Inside a track's road roller, two 3203 double-row bearings (17 x 40 x 17.5) sit flush with the ends of a 62 mm long body. Something must hold their inner rings apart on the 17 mm axle, so that the M10 end screw can clamp the stack without loading the balls. Allow 20 kN of clamp force. The roller's bore between the bearings is 26 mm and turns round this part, which stands still. The inner rings' faces reach about 24 mm across. It is shut in behind sealed bearings. Quantity: 120 a year.

The length follows from the stack: 62 − 2 × 17.5 = 27 mm. If it were shorter, the end screw would press the inner rings toward each other and load the balls sideways.

A bore of 17.2 slides over the 17 mm axle. The outside is 22 mm, which stays within the inner rings' faces and leaves 2 mm all round to the turning roller. The section is π/4 × (22² − 17.2²) = 148 mm², so 20 kN gives 135 MPa, well within what C45 carries.

It is turned, drilled and parted off from bar in one chucking, which keeps the ends square to the bore. Tumbling takes off the burrs, which would otherwise hold a ring off its seat, and the sleeve is blackened.

The model, in build123d:

```python
"""Roller sleeve."""

import math
from math import sin, tan
from build123d import *

B3203 = (17, 40, 17.5)
TRACK_X = 312
CARRIER_X = 348
ROAD_ROLLER_W = 62


def outline(points, plane=Plane.XY):
    """A face through corners (x, y), or (x, y, radius) where they are rounded."""
    corners, edges = [], []
    for before, here, after in zip(points[-1:] + points[:-1], points, points[1:] + points[:1]):
        p = Vector(*here[:2])
        if len(here) < 3 or not here[2]:
            corners.append([p])
            continue
        a, b = (Vector(*before[:2]) - p).normalized(), (Vector(*after[:2]) - p).normalized()
        half = math.acos(a.dot(b)) / 2
        corners.append([p + a * (here[2] / tan(half)), p + (a + b).normalized() * (here[2] / sin(half) - here[2]), p + b * (here[2] / tan(half))])
    for here, after in zip(corners, corners[1:] + corners[:1]):
        if len(here) == 3:
            edges.append(Edge.make_three_point_arc(*here))
        if (after[0] - here[-1]).length > 1e-6:
            edges.append(Edge.make_line(here[-1], after[0]))
    return facing(edges, plane)


def facing(edges, plane=Plane.XY):
    face = Face(Wire(edges))
    return plane.location * (face if face.normal_at().Z > 0 else -face)


def chamfered(points):
    """Corners (radius, z), or (radius, z, chamfer), as plain corners."""
    plain = []
    for before, here, after in zip(points[-1:] + points[:-1], points, points[1:] + points[:1]):
        for other in (before, after) if len(here) > 2 else (None,):
            share = here[2] / math.dist(here[:2], other[:2]) if other else 0
            plain.append(tuple(here[k] + share * ((other or here)[k] - here[k]) for k in (0, 1)))
    return plain


def half_section(points):
    return outline(chamfered(points), Plane.XZ)


def tube(bore, outside, length, edge=0.5):
    return [(bore / 2, 0, edge), (outside / 2, 0, edge), (outside / 2, length, edge), (bore / 2, length, edge)]


AXLE_FACE = CARRIER_X - TRACK_X
ROLLER_SPACER, ROLLER_SLEEVE = ([p[:2] for p in tube(17.2, 22, length)] for length in (AXLE_FACE - ROAD_ROLLER_W / 2, ROAD_ROLLER_W - 2 * B3203[2]))  # outside and between the inner rings

with BuildPart() as sleeve:
    revolve(half_section(ROLLER_SLEEVE), Axis.Z)

result = sleeve.part
```
